This sleeve forms the lower end of a gas regulator's cartridge: it holds the inlet filter, guides the poppet, carries its spring and keeps the plastic valve seat in place. From the lower face of the retainer above, in which an M10 × 0.75 thread is cut 8 mm deep, the seat lies 9.5 mm up; below that face the sleeve hangs in a pit 12.2 mm across, where gas enters from the side 9.25 mm down, and it must back the bore of a flat seal over the first 0.8 mm. The filter is a disc of 9 × 1.5 mm, the poppet's hexagon is 6 mm across flats, and its spring, 6 mm outside, needs a floor 15 mm below the seat for 23 N; high-purity gas surrounds the sleeve inside and out at up to 207 bar, from -40 to +74 °C, and 1,000 are needed a year.

Gas pressure is nearly equal inside and out, so thin walls will do and the neighbours set most sizes. The sleeve screws in up to its shoulder, and its 9.5 mm spigot then ends at the seat and keeps it from dropping out.

Below the shoulder it is 12 mm across and 9 mm long, which ends just above the gas inlet. Two flats, 11 mm apart, take a spanner. They stop 2 mm short of the shoulder, so a full round face backs the seal.

The 7 mm bore guides the corners of the poppet's hexagon, 6.93 mm across, while gas passes along its flats. A floor 1.3 mm thick with a 4 mm hole carries the spring.

The filter is pressed into a pocket of 8.91 mm at the foot. Behind it an 8 mm recess, 0.5 mm deep, lets gas through most of its face; against a bare floor only the part over the hole would work, a fifth of the area. The sleeve is turned from 316L, milled and electropolished.

The model, in build123d:

```python
"""Seat holder. Screws into the retainer up to its shoulder, and keeps the seat in.

Heights run up from its foot, 9 mm below the retainer's lower face.
"""

from build123d import *

INLET_WAY = 4
RELIEF_W = 2
EDGE = 0.3
FILTER_D = 9
FILTER_POCKET = 1.7
PLENUM_D = 8
PLENUM_Z = 2.2
HOLDER_D, HOLDER_L, HOLDER_AF, HOLDER_FLATS, HOLDER_BORE, HOLDER_FLOOR = 12, 9, 11, 7, 7, 3.5
HOLDER_THREAD = 10
HOLDER_SPIGOT = 9.5
HOLDER_NOSE = 2
DISC_D = 9
DISC_PRESS = 0.09
HOLDER_H = HOLDER_L + HOLDER_SPIGOT
UP = (Align.CENTER, Align.CENTER, Align.MIN)
CUT = Mode.SUBTRACT


def rod(d, z0, z1, mode=Mode.ADD, top=None):
    """A round feature on the axis; with top it tapers to that diameter."""
    with Locations((0, 0, z0)):
        if top is None:
            Cylinder(d / 2, z1 - z0, align=UP, mode=mode)
        else:
            Cone(d / 2, top / 2, z1 - z0, align=UP, mode=mode)


def rims(piece, *places):
    """The round edges about the axis at these (diameter, height)."""
    return [e for e in piece.edges().filter_by(GeomType.CIRCLE) if any(abs(2 * e.radius - d) + (e.arc_center - Vector(0, 0, z)).length < 0.01 for d, z in places)]


def flats(af, z0, z1, size=60):
    """Two spanner flats that face along x."""
    with Locations(*[(side * (af + size) / 2, 0, z0) for side in (-1, 1)]):
        Box(size, size, z1 - z0, align=UP, mode=CUT)


with BuildPart() as holder:
    rod(HOLDER_D, 0, HOLDER_L)
    rod(DISC_D, HOLDER_L, HOLDER_H)
    rod(HOLDER_THREAD, HOLDER_L + RELIEF_W, HOLDER_H - HOLDER_NOSE)  # M10 x 0.75
    chamfer(rims(holder, (HOLDER_D, 0), (HOLDER_THREAD, HOLDER_H - HOLDER_NOSE), (DISC_D, HOLDER_H)), EDGE)
    flats(HOLDER_AF, 0, HOLDER_FLATS)
    rod(FILTER_D - DISC_PRESS, 0, FILTER_POCKET, CUT)
    rod(PLENUM_D, 0, PLENUM_Z, CUT)  # lets the gas through most of the filter's face
    rod(HOLDER_BORE, HOLDER_FLOOR, HOLDER_H, CUT)
    Hole(INLET_WAY / 2)

result = holder.part
```
